A rover's sloping strut ends just above its side rail, and this part ties the two together on their outer faces, which are flush. With the rail joint's centre as datum, y to the rear and z up, the rail offers M3 bolt holes at (5.7, 5.7) and (-5.7, -5.7) mm. The strut, which rises at 37°, offers them at (-0.1, 47.6) and (-2.3, 31.7). When the rover is carried by its struts, about 50 N acts on the strut's end in any direction in that plane. Four are needed a year, counting left and right. It works outdoors in dust, and hands brush past it.

Both faces are flush, so a flat plate does the job without a joggle, and the same piece fits left and right. I laser-cut it from 2 mm 5052-H32 and tumble the edges, since hands touch them.

The outline is a slot 28 mm wide round the two joint centres, which are 39.6 mm apart; that makes it 67.6 mm long. Each bolt lies 8 mm from its joint's centre, so at least 4 mm of metal remains between a 3.7 mm hole and the edge.

A force of 50 N across the plate gives 50 x 40 = 2,000 N mm at the rail joint. Over a section of 28 x 2 mm that is 2,000/261 = 8 MPa. Two bolts at each end, 16 mm apart, take the moment with about 125 N each. A single bolt would let the strut swing.

The part in FreeCAD (millimetres):

```python
"""Foot gusset, drawn flat: x is to the rear and y is up on the rover."""

import math
import FreeCAD as App
import Part
from FreeCAD import Vector

SHEET = 2
CHANNEL = 32
PITCH = 16
BOLT_HOLE = 3.7
RING = 16
HALF = CHANNEL / 2
RING_STEP = RING / 2 * math.cos(math.radians(45))  # a ring hole's offset, along and across
LOWER_Z = 308
STRUT_ANGLE = 37
STRUT_FOOT = (66, 338)


def turned(vector, angle):
    return App.Rotation(Vector(0, 0, 1), angle).multVec(vector)


def drilled(spots, d=BOLT_HOLE):
    return [Part.makeCylinder(d / 2, SHEET, spot) for spot in spots]


def ring_hole(centre, along, across, angle=0):
    """One hole of the ring about centre, on a member that rises at angle; along and across are 1 or -1."""
    return centre + turned(Vector(along * RING_STEP, across * RING_STEP, 0), angle)


def diagonal(centre, angle=0):
    return [ring_hole(centre, k, k, angle) for k in (-1, 1)]


def on_strut(station):
    return Vector(*STRUT_FOOT, 0) + turned(Vector(station, 0, 0), STRUT_ANGLE)


def slot(start, end, width):
    """A face with round ends centred on start and end."""
    along = (end - start).normalize() * (width / 2)
    across = turned(along, 90)
    return Part.Face(Part.Wire([
        Part.LineSegment(start + across, end + across).toShape(),
        Part.Arc(end + across, end + along, end - across).toShape(),
        Part.LineSegment(end - across, start - across).toShape(),
        Part.Arc(start - across, start - along, start + across).toShape(),
    ]))


def gusset(first, second):
    """A link plate over two rings of holes; its origin is the middle of the first."""
    plate = slot(Vector(0, 0, 0), second[0] - first[0], CHANNEL - 2 * SHEET).extrude(Vector(0, 0, SHEET))
    return plate.cut(drilled([p - first[0] for end in (first, second) for p in diagonal(*end)]))


FOOT_GUSSET = (Vector(5 * PITCH, LOWER_Z, 0), 0), (on_strut(HALF), STRUT_ANGLE)

result = gusset(*FOOT_GUSSET)
Part.show(result)
```
